Between a robot's body and its lamp turret lies a deck that ties the frame together and carries the covers. Sizes are in plan from the robot's centre, y fore and aft, with the front at -y.

- Posts, 10 mm across, stand above and below at (±60, ±60), joined through the deck by M5 studs.
- The turret lies flat on top: a drum foot of 123 mm radius with arms to 187 mm, 82 mm wide fore and aft and 50 mm at the sides. Six M5 screws from above at (±86, 0) and (±52, ±76) need threads here.
- Below hang eight pegs at (±98.7, ±57) and (±65.4, ±93.4), and four panels with threads at (±15, ±152) and (±152, ±15), all M4. The panels' top edges are 187 mm out, 88 mm wide fore and aft and 56 mm at the sides.
- A battery, 77 mm across and 181 mm fore and aft, must lift through, with room for fingers. The leads of the lamps and the turret run down at its sides.
- Load: 100 N on an arm's end.
- 50 a year.

The neighbours draw the outline: a ring of 127 mm radius with four arms to 187 mm, 90 and 58 mm wide. That covers the panels' top edges by 1 mm a side and leaves a 4 mm margin round the turret's foot and along its arms.

The plate is laser-cut from 5 mm 5052 aluminium. With 100 N on the end of the front or rear arm, the weakest section runs through the end of the battery's window and two peg screws. The lever there is 94 mm and the section modulus about 310 mm³, so the stress is 30 MPa against a yield of about 190. Lifting loads pass from post to post and do not bend the plate.

The window joins an 84 x 188 mm rectangle, which gives the battery 3.5 mm all round, to a 148 mm circle for fingers and leads.

The turret covers the 16 M4 screws, so they are countersunk flush, and 5 mm is deep enough for that. The turret's threads are self-clinching nuts pressed into six 6.4 mm holes from below. The studs pass through 5.5 mm holes. Inner corners are rounded to 10 mm where the arms meet the ring.

CAD program (build123d, mm):

```python
"""Deck plate."""

import math
from build123d import *

CLEAR = {3: 3.4, 4: 4.5, 5: 5.5, 6: 6.6}  # clearance holes
CLINCH = {3: (4.2, 6.3, 1.5), 4: (5.4, 7.9, 2), 5: (6.4, 8.7, 2), 6: (8.7, 11, 4)}  # self-clinching nuts: hole, body, height
SINK = {4: 9, 5: 11.2}  # countersinks for ISO 10642
PLATE = 5
PANEL_R = 4
FRONT_TOP, SIDE_TOP, ARM_TIP = 88, 56, 187  # top widths of the panels, and their top edge
PEGS = [(114, -30), (114, -55)]
PANEL_BOSSES = [(-15, -152), (15, -152)]
DECK_R = 127
DECK_HOLE_R = 74
DECK_BLEND = 10
TURRET_SCREWS = [(-86, 0), (86, 0), *[(x, y) for y in (-76, 76) for x in (-52, 52)]]
BATTERY_WAY = (84, 188, 4)  # the battery lifts out through the deck and the turret
POST_XY = 60
CUT = Mode.SUBTRACT


def polar(r, angle):
    return r * math.cos(math.radians(angle)), r * math.sin(math.radians(angle))


def grid(dx, dy):
    """The corners of a rectangle about the origin."""
    return [(x * dx / 2, y * dy / 2) for y in (-1, 1) for x in (-1, 1)]


def spun(points, angle):
    """Plan points turned about the robot's axis."""
    c, s = polar(1, angle)
    return [(x * c - y * s, x * s + y * c) for x, y in points]


SIDES = (0, 90, 180, 270)  # front, left, rear, right


def cross(margin):
    """Plan of the deck, a ring with four arms; margin draws in the ring and the arms' sides, not their ends."""
    with BuildSketch() as plan:
        Circle(DECK_R - margin)
        Rectangle(FRONT_TOP + 2 - 2 * margin, 2 * ARM_TIP)
        Rectangle(2 * ARM_TIP, SIDE_TOP + 2 - 2 * margin)
        fillet([v for v in plan.vertices() if math.hypot(v.X, v.Y) < DECK_R + 1], DECK_BLEND + margin)
        fillet([v for v in plan.vertices() if math.hypot(v.X, v.Y) > ARM_TIP], PANEL_R)
    return plan.sketch


def deck_window():
    """The battery's way up, with room at its sides for fingers and leads"""
    with BuildSketch() as plan:
        Circle(DECK_HOLE_R)
        RectangleRounded(*BATTERY_WAY)
        fillet([v for v in plan.vertices() if abs(v.Y) > 1 and math.hypot(v.X, v.Y) < DECK_HOLE_R + 1], BATTERY_WAY[2])
    return plan.sketch


POSTS = grid(2 * POST_XY, 2 * POST_XY)
PEG_SCREWS = [(sx * x, sy * y) for x, y in (polar(*at) for at in PEGS) for sx in (1, -1) for sy in (1, -1)]
BOSS_SCREWS = [p for a in SIDES for p in spun(PANEL_BOSSES, a)]
SHELL_SCREWS = PEG_SCREWS + BOSS_SCREWS

with BuildPart() as deck:
    extrude(cross(0), PLATE)
    extrude(deck_window(), PLATE, mode=CUT)
    with Locations(*POSTS):
        Hole(CLEAR[5] / 2)
    with Locations(*TURRET_SCREWS):
        Hole(CLINCH[5][0] / 2)
    with Locations(*[(x, y, PLATE) for x, y in SHELL_SCREWS]):
        CounterSinkHole(CLEAR[4] / 2, SINK[4] / 2, counter_sink_angle=90)

result = deck.part
```
